Two glasses at the front of a camera lens must be held 2.8 mm apart on the axis. The front one is 24 mm across, and its hollow rear face, of 14.7 mm radius, ends at 18.2 mm diameter in a flat land; the rear one is 20.5 mm across with a convex front of 19 mm radius, and both sit in a black holder whose bore is 24 mm wide down to 0.2 mm below where the rear glass is touched. The piece carries only the clamping force of the stack, must not shade the hollow face or throw reflections, and is needed 20,000 times a year.

A plain ring between the two surfaces does the job, and its height sets the air gap. It is turned from 6061-T6 tube and anodised black.

The bore is 18.6 mm, just wider than the hollow face, so the front end sits on the flat land and shades nothing. The rear end touches the convex glass along the edge of the same bore.

The height follows from the curves at those diameters. The hollow face is 3.155 mm deep and the convex one falls back 2.432 mm: 2.8 - 3.155 + 2.432 = 2.08 mm.

An outside diameter of 23.92 mm centres the ring in the holder with 0.08 mm of play. The outer edges have 0.2 mm chamfers so that it drops in easily, while the bore edges stay square where they meet the glass.

The part in OpenSCAD (millimetres):

```openscad
// Spacer A. The ring behind glass n.

$fn = 96;

PLAY = 0.08;  // running play on a diameter, before anodising
FIT = 0.04;   // centring play on a diameter, before anodising
NIP = 0.2;    // small edge break
GLASS = [
    [24, 60, 14.7, 1.1, 2.8, 18.2, 1.6968, 55.5, 4.5],
    [20.5, 19, -24.5, 6.2, 0, undef, 1.9037, 31.3, 5.4],
    [20.5, -24.5, 135, 1.1, 9, 17.4, 1.7552, 27.5, 2.5],
    [20, -15.1, 29, 1.1, 0, 15.4, 1.9229, 20.9, 4.2],
    [20, 29, -16.5, 6.1, 0.2, undef, 1.6968, 55.5, 4.2],
    [23, 0, -38.5, 2.7, 0.2, undef, 1.9108, 35.3, 3.7],
    [26, 38.5, 0, 3.2, 0.2, undef, 1.8467, 23.8, 3.9],
    [26, 22.7, 16.4, 3.8, 17.4, 21.4, 1.8503, 32.3, 10.2]
];
FIRST_VERTEX = 16;
GLASS_BEVEL = 0.2;
// front and rear, by the glass in front of the spacer
SPACER_BORE = [
    [18.6, 18.6],
    undef,
    undef,
    undef,
    [18.2, 20.6],
    [21, 23.6],
    [23.8, 23.8]
];

// How wide the front (side 0) or rear (side 1) face of glass n is curved:
// a hollow face in air ends in a flat land.
function curved_d(n, side) =
    let (
        front = GLASS[n][1],
        rear = GLASS[n][2],
        hollow_in_air = side == 1
            ? rear > 0 && GLASS[n][4] > 0
            : front < 0 && GLASS[n - 1][4] > 0
    )
    hollow_in_air ? GLASS[n][5] : GLASS[n][0] - FIT - 2 * GLASS_BEVEL;

// Height of the front vertex of glass n.
function front_vertex(n) =
    n == 0 ? FIRST_VERTEX : front_vertex(n - 1) - GLASS[n - 1][3] - GLASS[n - 1][4];

// Height of that face at diameter d.
function face_z(n, side, d = 0) =
    let (
        vertex = front_vertex(n) - side * GLASS[n][3],
        radius = GLASS[n][1 + side],
        face_d = min(d, curved_d(n, side))
    )
    radius == 0 ? vertex : vertex - radius * (1 - sqrt(1 - pow(face_d / 2 / radius, 2)));

// Heights of the front and rear face of the spacer behind glass n.
function spacer_z(n) = [
    face_z(n, 1, SPACER_BORE[n][0]),
    face_z(n + 1, 0, SPACER_BORE[n][1])
];

n = 0;

bore = SPACER_BORE[n][0];
outside = max(GLASS[n][0], GLASS[n + 1][0]) - PLAY;
top = spacer_z(n)[0];
bottom = spacer_z(n)[1];
height = top - bottom;

module spacer() {
    rotate_extrude()
        polygon([
            [bore / 2, 0],
            [outside / 2 - NIP, 0],
            [outside / 2, NIP],
            [outside / 2, height - NIP],
            [outside / 2 - NIP, height],
            [bore / 2, height]
        ]);
}

spacer();
```
